Behind a wafer robot, clean air falling from the ceiling has to pass through a floor that keeps hands and dropped things out of the base. Design that floor.

Take x = 0 on the outer face of the rear cross bar, negative towards the robot; y = 0 at mid-length; z = 0 on the bar's top. The bar is 25 mm wide stainless tube, with M4 threads at x -12.5, y -300, 0 and 300. Posts at the bar's ends leave 670 mm between them. Nothing else can support the floor. The robot's column comes as near as x = -280. Its arm swings over the floor only when raised; lowered and folded, its last motor hangs 7 mm below z = 0, as near as x = -207.

For delivery a 0.7 kg signal lamp lies on it along x = -68. The lamp's cable goes down at x -71, y 295, through a rubber grommet for an 8 mm hole in 1.5 mm sheet. Somebody may press on the front edge with 20 N.

Wiped with alcohol. One per machine, 40 a year.

The only support is the bar at the back, so the floor is a cantilever and should be light and shallow. I use one 1.5 mm sheet of 304, which also suits the grommet, laser-cut, folded and passivated.

It is 666 mm long, 2 mm short of each post, and reaches to x = -178, 29 mm short of the lowered arm. The front edge is folded down 20 mm. That stiffens it lengthwise and leaves no sharp edge towards the robot. Three 4.5 mm holes take the screws.

Air passes through 239 holes of 9 mm, in eight staggered rows. One place in the pattern has the 8 mm grommet hole instead. About 13% of the floor is open, so it slows the air; the wide bars keep strength.

With 20 N on the front edge, the row nearest the bar sees 2.8 N m. There 396 mm of metal remains between holes, so the stress is about 2,800/(396 × 1.5²/6) = 19 MPa.

The model, in FreeCAD:

```python
"""Grate, in the machine's coordinates: the brief's x = y = z = 0 lies at (1348, 1530, 910), with the axes the same way round."""

import math
import FreeCAD as App
import Part
from FreeCAD import Vector

X, Y, Z = Vector(1, 0, 0), Vector(0, 1, 0), Vector(0, 0, 1)
INDEXER_Y0, INDEXER_Y1 = 1170, 1890
INDEXER_Y = (INDEXER_Y0 + INDEXER_Y1) / 2
SHEET = 1.5
TUBE = 25
TOWER_X1 = 1348
CLEARANCE = {3: 3.4, 4: 4.5, 5: 5.5, 6: 6.6, 8: 9}
SIGNAL_GROMMET_HOLE = 8

REAR_X = TOWER_X1 - TUBE
GRATE_X = 1170
GRATE_Z = 910
SIGNAL_CABLE_AT = (1277, 1825)
GRATE_SCREWS = [(REAR_X + TUBE / 2, INDEXER_Y + y) for y in (-300, 0, 300)]


def holes(d, centres):
    """Cylinders that pass right through the top sheet."""
    return [Part.makeCylinder(d / 2, SHEET + 2, Vector(x, y, GRATE_Z - 1), Z) for x, y in centres]


y0, y1, top = INDEXER_Y0 + TUBE + 2, INDEXER_Y1 - TUBE - 2, GRATE_Z + SHEET

# The sheet's section, bent to an inside radius of SHEET
bend = Vector(GRATE_X + 2 * SHEET, y0, top - 2 * SHEET)
middle = (Z - X) * math.sqrt(0.5)
rear_top = Vector(TOWER_X1 - 1, y0, top)
rear_bottom = Vector(TOWER_X1 - 1, y0, GRATE_Z)
lip_outside = Vector(GRATE_X, y0, top - 20)
lip_inside = Vector(GRATE_X + SHEET, y0, top - 20)
outer = [bend + Z * (2 * SHEET), bend + middle * (2 * SHEET), bend - X * (2 * SHEET)]
inner = [bend - X * SHEET, bend + middle * SHEET, bend + Z * SHEET]
section = Part.Wire([
    Part.LineSegment(rear_top, outer[0]).toShape(),
    Part.Arc(*outer).toShape(),
    Part.LineSegment(outer[2], lip_outside).toShape(),
    Part.LineSegment(lip_outside, lip_inside).toShape(),
    Part.LineSegment(lip_inside, inner[0]).toShape(),
    Part.Arc(*inner).toShape(),
    Part.LineSegment(inner[2], rear_bottom).toShape(),
    Part.LineSegment(rear_bottom, rear_top).toShape(),
])
grate = Part.Face(section).extrude(Y * (y1 - y0))

centres = [(GRATE_X + 22 + 17 * row, INDEXER_Y + 20 * k + 10 * (row % 2) + 5) for row in range(8) for k in range(-15, 15)]
grate = grate.cut(
    holes(9, [centre for centre in centres if centre != SIGNAL_CABLE_AT])
    + holes(SIGNAL_GROMMET_HOLE, [SIGNAL_CABLE_AT])
    + holes(CLEARANCE[4], GRATE_SCREWS)
)

result = grate
Part.show(result)
```
